A pallet vehicle's welded frame needs a cross member, 120 a year, that carries two swivel castors and ties two upright posts of 40 mm square tube together. Measured from the member's middle, the posts' inner faces lie at ±455 mm, and castor pads of 106 × 90 mm are welded underneath, centred at ±345 mm; a small actuator lug stands on top at the middle, and brackets are welded to the upright sides. Each castor can push up with 3000 N on uneven floors, at a wheel that trails 38 mm from the pad's centre in any direction, and the finished frame is powder coated for dry indoor use.

The castors sit 110 mm inside the posts, and their wheels 148 mm when they swing inwards. With both fully loaded the beam then bends with 3000 × 148 = 444 N m between them.

I use S235 square tube, 40 × 40 × 3 mm, sawn to 910 mm so that it butts against both posts. It is as wide as they are, so their sides lie flush, and its flat sides take the pads, lug and brackets without further machining. The section modulus is about 4900 mm³, so the stress is 91 MPa. That leaves a factor of 2.5 on yield for shocks at floor joints.

The posts close both ends of the tube. One 4.5 mm hole in the top wall lets hot air out during welding. It is 114 mm from the middle, clear of the actuator lug and the castor pads.

CAD program (CadQuery, mm):

```python
"""Castor beam."""

import cadquery as cq

TUBE = 40
TUBE_R = 4
THICK_WALL = 3
FRAME_X = 475
BEAM_HALF = FRAME_X - TUBE / 2
VENT = 4.5


def level(z):
    return cq.Workplane("XY", origin=(0, 0, z))


def holes(plane, spots, d, depth=6):
    """Holes of diameter d that reach depth to both sides of the plane."""
    return plane.pushPoints(spots).circle(d / 2).extrude(depth, both=True)


def box_tube(length, width, wall):
    """Hollow section along x, TUBE high."""
    outer = cq.Workplane("XY").box(length, width, TUBE).edges("|X").fillet(TUBE_R)
    inner = (
        cq.Workplane("XY")
        .box(length, width - 2 * wall, TUBE - 2 * wall)
        .edges("|X")
        .fillet(TUBE_R - wall)
    )
    return outer.cut(inner)


beam = box_tube(2 * BEAM_HALF, TUBE, THICK_WALL)
beam = beam.cut(holes(level(TUBE / 2), [(BEAM_HALF / 4, 0)], VENT))

result = beam
```
